- Fast shaft of a robot joint: it joins motor, brake, encoder and reducer input. A 17 mm cable tube passes through it and turns separately.
- Positions from the reducer's rear face, forward positive, in mm:
  - reducer input, bore 24: +18 to +32
  - output seal for a 24 mm shaft: +35 to +39
  - motor seal for a 25 mm shaft: −6.5 to −2.5
  - bearings, bore 25: −14 to −7 and −66 to −59
  - rotor, bore 28, bonded: −54 to −20
  - brake hub, bore 24: −87 to −75
  - encoder, bore 24, with its own set screw: −97 to −88.5
- Reducer input and brake hub have 3 mm keyways.
- 4,040 rpm; 4 N m peak.
- 600 a year.

The order of the neighbours along the axis fixes the form. A 31 mm collar stops the rotor, and from there the diameters fall toward both ends. Each tight part slides freely up to its own seat.

The shaft is turned from 42CrMo4 and ground. Bearing seats are 25.01 mm, a light press. The reducer input sits on 24.02 mm, while brake and encoder slip onto 23.97 mm.

The 18.5 mm bore leaves 0.75 mm all round the cable tube. That makes the wall thin: 0.95 mm under the 1.8 mm deep key seats. The torque allows it, as 4 N m gives about 2 MPa of shear in the plain 24 mm tube. A key's side carries 333 N on 8.4 mm², or 40 MPa.

Reducer input and brake hub each lie between a shoulder and a circlip groove of 22.9 mm, so neither can creep along the shaft.

The part in OpenSCAD (millimetres):

```openscad
// Hollow shaft 25.

$fn = 96;

EDGE_BREAK = 0.4;
PRESS_GRIP = 0.01;
HUB_GRIP = 0.02;
SLIP_PLAY = 0.03;

// The drive
length = 34;
stator_len = 42;
brake_len = 20;

SHAFT_D = 25;
BEARING_W = 7;
FRONT_BEARING_Z = -14;
SHAFT_BORE = 18.5;
HUB_SEAT_D = 24;
ROTOR_SEAT_D = 28;
SHOULDER_STEP = 3;
RELIEF = 0.1;
SEAL_W = 4;
STATOR_Z = -16;
COIL_END = 4;
SHIELD_T = 7;
SHIELD_SPIGOT = 2;
WAVE_LEN = 8;
HUB_LEN = 6;
BRAKE_HUB_LEN = 12;
HUB_KEY = 3;  // DIN 6885 A
KEY_LEN = 10;
KEY_DEPTH = 1.8;  // in the shaft
CIRCLIP_D = 22.9;
CIRCLIP_T = 1.2;
CIRCLIP_PLAY = 0.1;
ENCODER_LEN = 10;

can_end = STATOR_Z - (stator_len + 3);
rear_bearing_z = can_end + SHIELD_SPIGOT - BEARING_W;
brake_end = can_end - SHIELD_T - brake_len;
guide_z = brake_end - ENCODER_LEN;
wave_z = length - 2 - WAVE_LEN;

// Keyed seats on the hollow shaft, between a shoulder and a circlip: [shoulder, end]
wave_hub = [wave_z - HUB_LEN, wave_z + WAVE_LEN];
brake_hub = [brake_end + 1 + BRAKE_HUB_LEN, brake_end + 1];

// It steps down from the collar to both ends, so that nothing is pushed over a bearing seat or a seal's track.
// Each step: [diameter, z where it ends]
shaft_steps = [
    [HUB_SEAT_D - SLIP_PLAY, brake_hub[0]],
    [SHAFT_D - RELIEF, rear_bearing_z],
    [SHAFT_D + PRESS_GRIP, rear_bearing_z + BEARING_W],
    [ROTOR_SEAT_D - SLIP_PLAY, STATOR_Z - COIL_END],
    [ROTOR_SEAT_D + SHOULDER_STEP, STATOR_Z],
    [ROTOR_SEAT_D, FRONT_BEARING_Z],
    [SHAFT_D + PRESS_GRIP, FRONT_BEARING_Z + BEARING_W],
    [SHAFT_D - RELIEF, wave_hub[0]],
    [HUB_SEAT_D + HUB_GRIP, wave_hub[1]],
    [HUB_SEAT_D - RELIEF, length + SEAL_W + 0.5]
];

function unit(v) = v / norm(v);

function run(start, steps) = [
    for (i = [0 : len(steps) - 1])
        for (z = [i == 0 ? start : steps[i - 1][1], steps[i][1]])
            [steps[i][0] / 2, z]
];

// The corners of a counterclockwise outline, with the outer ones chamfered where both sides have room.
function break_corners(corners, edge) = let (n = len(corners)) [
    for (i = [0 : n - 1])
        let (
            corner = corners[i],
            a = corner - corners[(i + n - 1) % n],
            b = corners[(i + 1) % n] - corner,
            broken = cross(a, b) > 0 && min(norm(a), norm(b)) > 2.2 * edge
        )
        for (p = broken ? [corner - unit(a) * edge, corner + unit(b) * edge] : [corner])
            p
];

// The half section (r, z) of a turned piece from its steps and its bore.
function stepped(start, outside, bore, edge = EDGE_BREAK) =
    let (top = outside[len(outside) - 1][1])
    break_corners(concat(run(start, outside), [[bore / 2, top], [bore / 2, start]]), edge);

module annulus(bore, d, z0, z1) {
    rotate_extrude()
        translate([bore / 2, z0])
            square([(d - bore) / 2, z1 - z0]);
}

module key_outline() {
    hull()
        for (side = [-1, 1])
            translate([side * (KEY_LEN - HUB_KEY) / 2, 0])
                circle(d = HUB_KEY);
}

module key_seat(z) {
    translate([HUB_SEAT_D / 2 - KEY_DEPTH, 0, z])
        rotate([0, 90, 0])
            linear_extrude(HUB_KEY)
                key_outline();
}

module circlip_groove(hub) {
    width = CIRCLIP_T + CIRCLIP_PLAY;
    z0 = hub[1] < hub[0] ? hub[1] - width : hub[1];
    annulus(CIRCLIP_D, HUB_SEAT_D + 1, z0, z0 + width);
}

difference() {
    rotate_extrude()
        polygon(stepped(guide_z + 1, shaft_steps, SHAFT_BORE));
    for (hub = [wave_hub, brake_hub]) {
        circlip_groove(hub);
        key_seat((hub[0] + hub[1]) / 2);
    }
}
```
